Pressing this lever draws down the lid of a sealed case and locks it; lifting it lets go. Its 3 mm pin, the datum, runs through a link's tongue 17.4 mm wide. Beside the tongue, 6.5 mm above the pin, the link has shoulders to stop the open lever. The tongue runs on as a spur to 20 mm below the pin, to stop the tail of a lever that has missed the catch. The spur's outer face is 5.9 mm outward from 13 mm below the pin down; above that, a haunch stands up to 12 mm outward. The base has a catch facing down 9 mm above the pin, with a lip 1.2 mm deep that begins 1.5 mm outward, and a wall about 10 mm inward. Guards stand about 31 mm apart, each with an upright half-round bead 5.6 mm inward of the pin, its crest 13.9 mm from the middle. The link's other pin is 31.5 mm up and 6.5 mm inward. The pull is 65 N, the thumb may push 80 N at most, and the lever swings 90°. Needed: 40,000 a year, for wet use from -40 to 80 °C.

The lever has to multiply a thumb's push, stay shut and flex at its lock, so it is moulded in PA6. The mould parts across the width, and one slide forms the room between the ears.

The rounded nose sits 7.5 mm above the pin and the tail ends 38 mm below it, a ratio of about 5. Shut, the nose is 2.2 mm outward of the line through the link's two pins, so the pull turns the tail toward the wall. Two heels stop it there.

Ears 4 mm thick straddle the tongue. Below the heels, a slit frees two tabs 2.8 mm thick. Their barbs reach 14.7 mm from the middle and snap 0.8 mm behind the bead crests. The tabs bend over 13.3 mm, which gives 1.9% strain; that calls for tough nylon rather than a glass-filled plastic. Four ridges on the tail give the thumb a hold.

The part in CadQuery (millimetres):

```python
"""Latch lever. A nose that cams under the catch, two ears whose heels stop on the wall, two barbed tabs and a ribbed tail."""

from math import radians, tan
import cadquery as cq

INSIDE_W = 185
WALL = 3.5
BASE_DRAFT = 2
RIB_DRAFT = 0.5
PIN_HOLE = 3.2
LATCH_W = 26
EYE_R = 3.3
LINK_END = -6.5
LEVER_AT, NOSE_AT, NOSE_R = (105, -13), (105.7, -5.5), 1.5  # 2.2 past the line of the pins when shut
EAR_T = 4
LEVER_L = 38
TAIL_Z = -13
RIDGE_PITCH = 4
EAR_BACK = 6  # the ears reach this far from the pin toward the wall, and carry a nose that is jammed on the catch
HEEL_Z, TAB_Z, TAB_T, TAB_TIP = (-14, -20), (-21.5, -35), 2.8, -10
BARB_AT, BARB_SIZE, BARB_H, BARB_RAMP = (-7.5, sum(TAB_Z) / 2), (4.8, 7), 1.7, 40
SHOULDER = LINK_END - LEVER_AT[1]  # the lever's ears stop on the link with it


def wall_y(z):
    """The outside of the base's front wall at height z."""
    return INSIDE_W / 2 + WALL + z * tan(radians(BASE_DRAFT))


def symmetric(corners):
    """The corners of a profile's right half, then those of its left half."""
    return [*corners, *((-u, v) for u, v in reversed(corners))]


def lever_hollow():
    """The room between the lever's ears, behind its nose and under its tail; it widens between the tabs."""
    ears, tabs, step = LATCH_W / 2 - EAR_T + 0.25, LATCH_W / 2 - TAB_T + 0.15, -(HEEL_Z[1] + TAB_Z[0]) / 2

    def outline(inset):
        return symmetric([
            (ears - inset, -EYE_R - 1.2 + inset),
            (ears - inset, step + inset),
            (tabs - inset, step + inset),
            (tabs - inset, LEVER_L + 5 - inset),
        ])

    return (
        cq.Workplane(cq.Plane(origin=(0, SHOULDER - 30, 0), xDir=(1, 0, 0), normal=(0, 1, 0)))
        .polyline(outline(0)).close()
        .workplane(offset=30)
        .polyline(outline(30 * tan(radians(RIB_DRAFT)))).close()
        .loft(ruled=True)
    )


nose_y, nose_z = NOSE_AT[0] - LEVER_AT[0], NOSE_AT[1] - LEVER_AT[1]
heel = [(wall_y(LEVER_AT[1] + z) - LEVER_AT[0], z) for z in HEEL_Z]
top, root, slit = SHOULDER + WALL, SHOULDER - 0.7, HEEL_Z[1] - TAB_Z[0]

# The side view, as a thin plate whose face is then drawn out with draft
side = (
    cq.Workplane("YZ")
    .polyline([
        (nose_y + NOSE_R, nose_z), (EYE_R, 0), (SHOULDER, TAIL_Z + 3), (SHOULDER, TAIL_Z), (top, TAIL_Z),
        (top, -LEVER_L), (root, -LEVER_L), (root, TAB_Z[1]), (TAB_TIP, TAB_Z[1]), (TAB_TIP, TAB_Z[0]),
        heel[1], heel[0], (-EAR_BACK, 0), (nose_y - NOSE_R, nose_z),
    ])
    .close()
    .extrude(-1)
)
for y, z, r in [(top, TAIL_Z, 2), (top, -LEVER_L, 2), (TAB_TIP, TAB_Z[1], 2), (*heel[0], 3), (-EAR_BACK, 0, 10)]:
    side = side.edges(cq.selectors.NearestToPointSelector((-0.5, y, z))).fillet(r)
side = side.union(
    cq.Workplane("YZ")
    .circle(EYE_R)
    .pushPoints([(nose_y, nose_z)]).circle(NOSE_R)
    .pushPoints([(top - 0.4, 5 + i * RIDGE_PITCH - LEVER_L) for i in range(4)]).circle(1)
    .extrude(-1)
)
half = cq.Solid.extrudeLinear(side.faces(">X").val(), cq.Vector(LATCH_W / 2, 0, 0), RIB_DRAFT)
lever = cq.Workplane(obj=half).mirror("YZ", union=True)

# The slit that frees the tabs, barbs, room and pin hole
lever = lever.cut(
    cq.Workplane("YZ")
    .center(root - 10, TAB_Z[0] + slit / 2)
    .slot2D(20, slit)
    .extrude(LATCH_W, both=True)
)
ramp = BARB_H * tan(radians(90 - BARB_RAMP))
barb = (
    cq.Workplane("YZ", origin=(LATCH_W / 2, *BARB_AT))
    .rect(*BARB_SIZE)
    .workplane(offset=BARB_H)
    .rect(BARB_SIZE[0] - 2 * ramp, BARB_SIZE[1] - 2 * ramp)
    .loft(ruled=True)
)
lever = lever.union(barb).union(barb.mirror("YZ"))
lever = lever.cut(lever_hollow())
lever = lever.cut(cq.Workplane("YZ").circle(PIN_HOLE / 2).extrude(LATCH_W, both=True))

result = lever
```
